The processor module on a robot's main board gives off 3 W in a closed housing without a fan of its own. A part is needed that takes this heat away and spreads it into the air above the board.

Datum: board's upper face, centre of the module.
- Module 30 x 30 mm, top at 3.2. On it lies a soft thermal pad, 25 x 25 and 1 thick, which needs some squeeze.
- Two posts at x = ±38, tops at 4.0, for 2.6 mm screws.
- Ribs of the housing's lid begin at 8.2. None crosses the posts; over them the lid is clear up to 10.6.
- The board is 180 x 68, reaching from x = -90 to 90 and y = -34 to 34. Leave 10 mm free along its edges for plugs.
- 300,000 a year.

With no forced air, surface is what counts. A plate of 152 x 46 mm uses the board's area and leaves 11 mm for plugs on the long edges and 14 on the short ones. Its two faces make 0.014 m². At 10 W/m²K, 3 W warms it by about 21 K over the air inside; the narrow gaps above and below make that an estimate to be tested.

The plate should be equally warm all over, or its ends do nothing. I fill the height available: 4 mm between the posts and the ribs, with 0.2 to spare. In aluminium the drop from middle to end is then only about 2 K. The screws' heads, 2.2 high, stand between the ribs and end 0.4 under the lid.

Resting on the posts, the plate squeezes the pad from 1 to 0.8 mm, so the posts and not the module take the screws' force. A flat outline with two 3.2 mm holes and rounded corners is blanked in one stroke.

The part in OpenSCAD (millimetres):

```openscad
// Heat spreader. Its underside is at z = 0, which is 4.0 above the board's upper face; x and y start at the module's centre.
//
// COMPUTER_AT and SPREADER_SCREWS are places in the robot; their difference puts the holes at x = -38 and 38.

$fn = 96;

COMPUTER_AT = [2, -80];
SPREADER = [152, 46, 4];
SPREADER_SCREWS = [[-36, -80], [40, -80]];
CORNER_R = 4;
SCREW_D = 3.2;
eps = 0.01;

module tile(size, r) {
    offset(r = r)
        square([size[0] - 2 * r, size[1] - 2 * r], center = true);
}

module bore(d, spots, z0, z1) {
    for (spot = spots)
        translate([spot[0], spot[1], z0 - eps])
            cylinder(d = d, h = z1 - z0 + 2 * eps);
}

difference() {
    linear_extrude(height = SPREADER[2])
        tile(SPREADER, CORNER_R);
    bore(SCREW_D, [for (s = SPREADER_SCREWS) s - COMPUTER_AT], 0, SPREADER[2]);
}
```
